Where a 6.4 mm lead leaves a motor's encoder cover, a rubber pad must be pressed tight and a ferrule kept from being pulled out. This small lid does that. The origin is the lead's axis on the cover's flat seat; z points outward, y up the seat's slope.

- Seat: from y = -8.1, where it is 21 mm wide, to 8.9, where it is 20.5. There the cover's roof falls away; carried on upward, its plane leans in over the seat at 60° to it.
- Pad: rubber, 10.9 x 12 mm (along x and y), 2 thick, threaded on the lead. It should be squeezed by about 15% and needs room to spread.
- Ferrule: a hexagon 8 mm over flats, sunk level with the seat, under the pad.
- Screw pilots: x = ±7.5, 5.5 mm deep, for 2.2 x 8 mm thread-forming screws.
- Exposed to water jets; flame-retardant plastic parts only.
- 100,000 a year.

The pad sets the inside. A recess 1.7 mm deep squeezes the 2 mm rubber by 0.3 mm, or 15%. It measures 11 x 13.2 mm, so the pad is held across and can spread along the slope.

The cap is 3.2 mm thick, which leaves 1.5 mm over the recess. The 8 mm screws then reach 4.8 mm into the 5.5 mm pilots and don't touch bottom. The lead's hole is 6.7 mm, smaller than the ferrule, so a pull on the lead ends at the cap.

Flame-retardant PBT with 30% glass is moulded with the parting at the seat. Three pins in the core form the lead's hole and the two 2.4 mm screw holes, and the sides draw at 2°.

Outside, the cap is 20.8 mm wide, within 0.2 mm of the seat's edge on each side. Its back is cut at 60° to carry on the line of the cover's roof, and the upper edges are rounded by 0.4 mm.

The model, in FreeCAD:

```python
"""Outlet cap. Built on its seat, with y up the slope; its back carries on the outlet's roof."""

import math
import FreeCAD as App
import Part
from FreeCAD import Vector

COVER_L = 19.2
DRAFT = 1
OUTLET_W, OUTLET_SLOPE, OUTLET_BACK_SLOPE = 21, 25, 35
OUTLET_AT = (34.6, -7.3)  # where the lead passes the sloping seat: above the motor's axis, and from the cover's rim
OUTLET_BACK = 35.7  # height of its rear edge
CAP_T, CAP_FRONT, CAP_SCREW_AT = 3.2, 7.8, 7.5
CAP_CLEAR = 2.4
BUSH_ROOM = (11, 13.2, 1)
BUSH_SEAT = 1.7
LEAD_PLAY = 0.3
ENCODER_LEAD_D = 6.4

CAP_SCREWS = [(-CAP_SCREW_AT, 0), (CAP_SCREW_AT, 0)]
OUTLET = App.Placement(Vector(0, *OUTLET_AT), App.Rotation(Vector(1, 0, 0), OUTLET_SLOPE - 90))  # the cap's seat; its y runs up the slope
OUTLET_ROOF = App.Placement(Vector(0, OUTLET_BACK, -COVER_L), App.Rotation(Vector(1, 0, 0), -OUTLET_BACK_SLOPE - 90))

roof = OUTLET.inverse() * OUTLET_ROOF


def outline(z):
    """The cap's drafted outline at height z, with its back edge on the roof."""
    inset = z * math.tan(math.radians(2 * DRAFT))
    x = (OUTLET_W - 0.2) / 2 - inset
    front = -CAP_FRONT + inset
    back = roof.Base.y - (z - roof.Base.z) / math.tan(math.radians(OUTLET_SLOPE + OUTLET_BACK_SLOPE))
    return Part.makePolygon([
        Vector(-x, front, z),
        Vector(x, front, z),
        Vector(x, back, z),
        Vector(-x, back, z),
        Vector(-x, front, z),
    ])


def hole(x, y, d):
    return Part.makeCylinder(d / 2, CAP_T + 2, Vector(x, y, -1))


cap = Part.makeLoft([outline(0), outline(CAP_T)], True, True)
cap = cap.makeFillet(0.4, [e for e in cap.Edges if e.CenterOfMass.z > 0.1])
cap = cap.cut(hole(0, 0, ENCODER_LEAD_D + LEAD_PLAY))

room_w, room_l, room_r = BUSH_ROOM
room = Part.makeBox(room_w, room_l, BUSH_SEAT, Vector(-room_w / 2, -room_l / 2, 0))
room = room.makeFillet(room_r, [e for e in room.Edges if abs(e.CenterOfMass.z - BUSH_SEAT / 2) < 0.01])
cap = cap.cut(room)

for x, y in CAP_SCREWS:
    cap = cap.cut(hole(x, y, CAP_CLEAR))

result = cap
Part.show(result)
```
